- Level beam on which a picker travels from side to side.
- Positions are from the axis of one end post. Posts: 19.05 mm square, at 0 and 505, behind the beam, each with two M4 bolts on a diagonal, 9 mm apart each way.
- Guide rail on the front face at mid-height: 12 mm wide, from 20 to 490. M3 screws pass through it at 105, 205 and 405, and through its end stops at 30 and 480.
- A mast behind the beam at 280 shares one M3 rail screw.
- Home sensor on top at 465, one M3 screw from above.
- The picker weighs 20 N and twists the beam with 2.3 N m. Its gripper works 350 mm in front and should move under 1 mm.
- Greenhouse air. Yearly need: two.

Twist decides this one. I try 19.05 x 1.6 mm square tube in 6063-T6. At mid-span 2.3 N m turns it 0.0013 rad, which is under 0.5 mm at the gripper. The 20 N bends it 0.14 mm at about 4 MPa. An open channel of the same weight would twist many times as far, so it stays a closed tube.

It is 524 mm long, the post spacing plus one post width, so its ends finish flush.

The rail's screws go right through at mid-height, where vertical bending is least. One wall is opened to 5.2 mm at each, the front one at the mast and the rear one elsewhere, for a sleeve that keeps the screw from pulling the walls together. The M4 holes at the posts are opened likewise, from the front. The sensor can't have a nut inside, so the top wall takes an M3 rivet nut in a 5.1 mm hole.

Sawn, drilled and powder coated.

The model, in FreeCAD:

```python
"""Gantry beam. z runs along it from its end, 9.525 before the axis of the post at 0; the front faces -x and the top -y."""

import FreeCAD as App
import Part
from FreeCAD import Vector

X = Vector(1, 0, 0)
Y = Vector(0, 1, 0)

TUBE, WALL = 19.05, 1.6
HALF = TUBE / 2
LAP = [(-4.5, -4.5), (4.5, 4.5)]
CLEAR = {3: 3.4, 4: 4.5}
CRUSH = {3: (5, 0.8, 5.2), 4: (6.35, 0.9, 6.6)}  # outside, wall and hole of the crush tube round a bolt that goes through a tube
RIVET_NUT = {3: (5.1, 9), 4: (6.1, 10)}  # hole and length
PITCH, RAIL_HOLES = 25, 19
HOOP, BEARER_Y = 300, 205
MAST_Y = -20
LENGTH = HOOP + BEARER_Y + TUBE
POST_Z = (HALF, LENGTH - HALF)
RAIL_Z = MAST_Y - 250 + HOOP + HALF  # first hole of the traverse rail
SENSOR_Z = 165 + HOOP + HALF


def bolt_holes(y, z, front, back):
    """A crush tube goes in through one wall and bears on the other."""
    return [Part.makeCylinder(front / 2, WALL + 2, Vector(-HALF - 1, y, z), X),
            Part.makeCylinder(back / 2, WALL + 2, Vector(HALF - WALL - 1, y, z), X)]


def tube(length, side=TUBE):
    inside = side - 2 * WALL
    outer = Part.makeBox(side, side, length, Vector(-side / 2, -side / 2, 0))
    return outer.cut(Part.makeBox(inside, inside, length + 2, Vector(-inside / 2, -inside / 2, -1)))


holes = []

# Two bolts on the diagonal where the beam crosses each post
for post in POST_Z:
    for u, v in LAP:
        holes += bolt_holes(u, post - v, CRUSH[4][2], CLEAR[4])

# Rail screws and, in the first and last holes of the rail, stop screws
for k in (0, 3, 7, 15, RAIL_HOLES - 1):
    holes += bolt_holes(0, RAIL_Z + k * PITCH, CLEAR[3], CRUSH[3][2])

# Rail screw that goes on through the mast
holes += bolt_holes(0, RAIL_Z + 10 * PITCH, CRUSH[3][2], CLEAR[3])

# Rivet nut for the sensor, in the top wall only
holes.append(Part.makeCylinder(RIVET_NUT[3][0] / 2, WALL + 2, Vector(0, -HALF - 1, SENSOR_Z), Y))

result = tube(LENGTH).cut(holes)
Part.show(result)
```
